The last piece of a robot arm joins its final drive to the customer's tool, 20 kg with its centre up to 150 mm out, and must offer an ISO 9409-1-50-7-M6 face. From the drive's face as datum, a 77.9 × 5 mm spigot enters it, with twelve M4 × 12 screws on a 94 mm circle through a 5 mm flange and a 4 mm pin at radius 45.5 mm, 7.5° from a screw; the neighbouring housing is 114 mm across. Inside go a 10 mm high cable tab and a 75 mm round board that needs 16 mm of depth and has four M3 holes on a 50 mm circle, while a button (M12 × 0.75) and a socket (M10 × 0.75), both with bodies 12 mm long, must be reachable from the side. It works indoors at IP54, and 1,000 are made a year.

Almost every face here is a seat, a thread or a standard fit, so a casting would save little. I turn it from 6061 bar and drill it.

The drive side is bored 78 mm wide and 34 mm deep. Spigot, cable tab and board take 5 + 10 + 16 = 31 mm of that. The wall is 18 mm thick, which takes the M4 circle and the 12 mm bodies of button and socket. These sit opposite each other on small flats.

The floor is 13 mm thick around the tool's recess. The tool's M6 holes reach 10 mm into it from outside and the board's M3 holes 8.5 mm from inside, so they would meet if they were in line. I set the M3 holes halfway between the tool's holes.

Outside are the standard 63 mm boss, 6.5 mm high, the 31.5 mm recess, seven M6 threads and one 6 mm pin hole. The whole piece is 47 mm long.

The part in CadQuery (millimetres):

```python
"""Tool flange."""

import math
import cadquery as cq


def polar(r, angle):
    return (r * math.cos(math.radians(angle)), r * math.sin(math.radians(angle)))


def core_depth(m, thread):
    return thread + 2 * PITCH[m]


TOOL_REACH = 120
PITCH = {3: 0.5, 4: 0.7, 6: 1}
DOWEL_D = 4
DOWEL_IN = 6
DOWEL_TIGHT = 3.98
LEAD_IN, EDGE_BREAK = 0.5, 0.3  # chamfer on seats, spigots and cast rims; on other cut edges that a hand meets

WRIST_D = 114  # housing
WRIST_FRONT = 73  # seam to the branch's axis
TOOL_L = TOOL_REACH - WRIST_FRONT
TOOL_BOSS, TOOL_RECESS, TOOL_PIN = (63, 6.5), (31.5, 6.2), 6  # ISO 9409-1-50-7-M6
TOOL_HOLES_PCD, TOOL_HOLES_M, TOOL_HOLES_L = 50, 6, 8
TOOL_LINE, PORT_Z = 14, 27.5  # the fine groove, and button and socket, from the seam
BUTTON_THREAD = (12, 0.75)
PORT_FACE, PORT_SINK, PORT_L = 15, 0.8, 12
TOOL_SOCKET_THREAD = (10, 0.75)
PILOT, PILOT_DEPTH = 78, 34
FLANGE_SCREWS_PCD, FLANGE_SCREWS_N, FLANGE_SCREWS_M = 94, 12, 4
FLANGE_THREAD = 8.5
DOWEL = (45.5, 7.5)  # radius and angle
TOOL_POSTS_PCD, TOOL_POSTS_N, TOOL_POSTS_M, TOOL_POSTS_START = 50, 4, 3, 67.5
TOOL_POST_THREAD = 7.5

# Outside from the seam to the tool face, pilot bore and recess
tool = (
    cq.Workplane("XY")
    .circle(WRIST_D / 2)
    .extrude(TOOL_BOSS[1] - TOOL_L)
    .faces("<Z").edges().chamfer(1)
    .faces(">Z").edges().chamfer(0.3)
    .faces("<Z").workplane()
    .circle((TOOL_BOSS[0] - 0.02) / 2)
    .extrude(TOOL_BOSS[1])
    .faces("<Z").workplane()
    .hole(TOOL_RECESS[0], TOOL_RECESS[1])
    .faces("<Z").edges().chamfer(LEAD_IN)
    .faces(">Z").workplane()
    .hole(PILOT, PILOT_DEPTH)
    .faces(">Z").edges(cq.selectors.RadiusNthSelector(0)).chamfer(LEAD_IN)
)

# Fine groove
tool = tool.cut(
    cq.Workplane("XY", origin=(0, 0, -TOOL_LINE))
    .circle((WRIST_D + 1) / 2)
    .circle((WRIST_D - 0.6) / 2)
    .extrude(-0.5)
)

# Tool face: countersunk threads and the pin's hole
tool_face = cq.Workplane(cq.Plane(origin=(0, 0, -TOOL_L), xDir=(-1, 0, 0), normal=(0, 0, -1)))
tool = (
    tool.copyWorkplane(tool_face)
    .polarArray(TOOL_HOLES_PCD / 2, 45, 270, 7)
    .cskHole(TOOL_HOLES_M, TOOL_HOLES_M + 2 * EDGE_BREAK, 90, TOOL_HOLES_L)
    .polarArray(TOOL_HOLES_PCD / 2, 45, 270, 7)
    .hole(TOOL_HOLES_M - PITCH[TOOL_HOLES_M], core_depth(TOOL_HOLES_M, TOOL_HOLES_L))
    .pushPoints([(TOOL_HOLES_PCD / 2, 0)])
    .cskHole(TOOL_PIN, TOOL_PIN + 2 * EDGE_BREAK, 90, TOOL_HOLES_L)
    .pushPoints([(TOOL_HOLES_PCD / 2, 0)])
    .hole(TOOL_PIN - 0.2, TOOL_HOLES_L + 1)
)

# Seat: tapped circle and dowel
tool = (
    tool.copyWorkplane(cq.Workplane("XY"))
    .polarArray(FLANGE_SCREWS_PCD / 2, 0, 360, FLANGE_SCREWS_N)
    .cboreHole(FLANGE_SCREWS_M - PITCH[FLANGE_SCREWS_M], FLANGE_SCREWS_M, FLANGE_THREAD,
               core_depth(FLANGE_SCREWS_M, FLANGE_THREAD))
    .pushPoints([polar(*DOWEL)])
    .cboreHole(DOWEL_D - 0.2, DOWEL_TIGHT, DOWEL_IN, DOWEL_IN + 1)
)

# Threads for the posts in the floor of the pilot bore
tool = (
    tool.copyWorkplane(cq.Workplane("XY", origin=(0, 0, -PILOT_DEPTH)))
    .polarArray(TOOL_POSTS_PCD / 2, TOOL_POSTS_START, 360, TOOL_POSTS_N)
    .cboreHole(TOOL_POSTS_M - PITCH[TOOL_POSTS_M], TOOL_POSTS_M, TOOL_POST_THREAD,
               core_depth(TOOL_POSTS_M, TOOL_POST_THREAD))
)

# Button at -y, socket at +y, each with a flat face
port_y = WRIST_D / 2 + PORT_SINK
for plane, y, thread in (("XZ", -port_y, BUTTON_THREAD), ("ZX", port_y, TOOL_SOCKET_THREAD)):
    tool = (
        tool.copyWorkplane(cq.Workplane(plane, origin=(0, y, -PORT_Z)))
        .pushPoints([(0, 0)])
        .cboreHole(thread[0], PORT_FACE, 2 * PORT_SINK, 2 * PORT_SINK + PORT_L + 1.5)
        .pushPoints([(0, 0)])
        .hole(thread[0] - thread[1], 2 * PORT_SINK + (WRIST_D - PILOT) / 2 + 1)
    )

result = tool
```
